Two cranks on parallel shafts must turn together, and this link ties their pins, 270 mm apart. Each pin is 16 mm thick and runs in a flanged bush of 18 mm outside diameter and 12 mm length; between the bush's flange and the pin's retaining ring there are 13.2 mm. The link mostly pulls, with up to 5 kN if it has to work alone, and swings slowly with the cranks. A gearbox on a moving arm passes underneath: more than 30 mm from either pin, it can rise to 10.8 mm below the line through the pins' centres. Each machine has two, so 800 are made a year.

Pull is an easy load, so the room decides the shape. With the gearbox 10.8 mm under the centre line, a bar 24 mm wide would touch it. I make the bar 16 mm wide, which leaves 2.8 mm. The eyes can be larger, as they stay clear of it: 15 mm radius round an 18 mm bore leaves a 6 mm wall. Blends of 20 mm radius join eye and bar.

Plate of 12.7 mm fills the space on the pin with 0.5 mm of play. At the eye, the weakest section, 5,000 N on 2 x 6 x 12.7 mm is 33 MPa, so S355 has plenty in hand. The profile is laser-cut flat, with both holes undersize. Only these are machined: bored in one clamping, since their distance keeps both cranks in step, then reamed to size for the pressed bushes. A small chamfer on one side leads the bushes in.

The part in FreeCAD (millimetres):

```python
"""Coupling link."""

import math
import FreeCAD as App
import Part
from FreeCAD import Vector

T13 = 12.7
LEAD_IN = 0.5
SHAFT_YS = (-180, 90)
PIN_D = 16
BOSS_R = 15
COUPLING_W = 16
PIN_BUSH = (PIN_D, 18, 12, 24)
NECK_R = 20


def circle_of(diameter, count, start=0, about=(0, 0)):
    return [(about[0] + diameter / 2 * math.cos(a), about[1] + diameter / 2 * math.sin(a)) for a in (math.radians(start + 360 * k / count) for k in range(count))]


def pair_of(apart, about=(0, 0), angle=0):
    return circle_of(apart, 2, angle, about)


def holes(points, d):
    return [Part.makeCylinder(d / 2, T13 + 2, Vector(x, y, -1)) for x, y in points]


def lead_in(points, d, z, way=1):
    """Chamfers the mouth of a bore that opens up (way 1) or down."""
    return [Part.makeCone(d / 2 + LEAD_IN, d / 2, LEAD_IN, Vector(x, y, z), Vector(0, 0, -way)) for x, y in points]


length = SHAFT_YS[1] - SHAFT_YS[0]
width = COUPLING_W

eyes = pair_of(length)

# Neck arc: centre, middle, and the point where it meets the boss
eye_x = length / 2
neck_y = width / 2 + NECK_R
neck_x = eye_x - math.sqrt((BOSS_R + NECK_R) ** 2 - neck_y ** 2)
a = (math.atan2(-neck_y, eye_x - neck_x) - math.pi / 2) / 2
mid_x = neck_x + NECK_R * math.cos(a)
mid_y = neck_y + NECK_R * math.sin(a)
share = BOSS_R / (BOSS_R + NECK_R)
boss_x = eye_x - (eye_x - neck_x) * share
boss_y = neck_y * share

# Each half runs along one side of the bar and around the eye at its end
edges = []
for s in (1, -1):
    side_start = Vector(-s * neck_x, -s * width / 2, 0)
    side_end = Vector(s * neck_x, -s * width / 2, 0)
    boss_start = Vector(s * boss_x, -s * boss_y, 0)
    boss_end = Vector(s * boss_x, s * boss_y, 0)
    next_side = Vector(s * neck_x, s * width / 2, 0)
    edges += [
        Part.LineSegment(side_start, side_end).toShape(),
        Part.Arc(side_end, Vector(s * mid_x, -s * mid_y, 0), boss_start).toShape(),
        Part.Arc(boss_start, Vector(s * (eye_x + BOSS_R), 0, 0), boss_end).toShape(),
        Part.Arc(boss_end, Vector(s * mid_x, s * mid_y, 0), next_side).toShape(),
    ]

plan = Part.Face(Part.Wire(edges))
bar = plan.extrude(Vector(0, 0, T13))
for tool in holes(eyes, PIN_BUSH[1]) + lead_in(eyes, PIN_BUSH[1], 0, -1):
    bar = bar.cut(tool)

result = bar
Part.show(result)
```
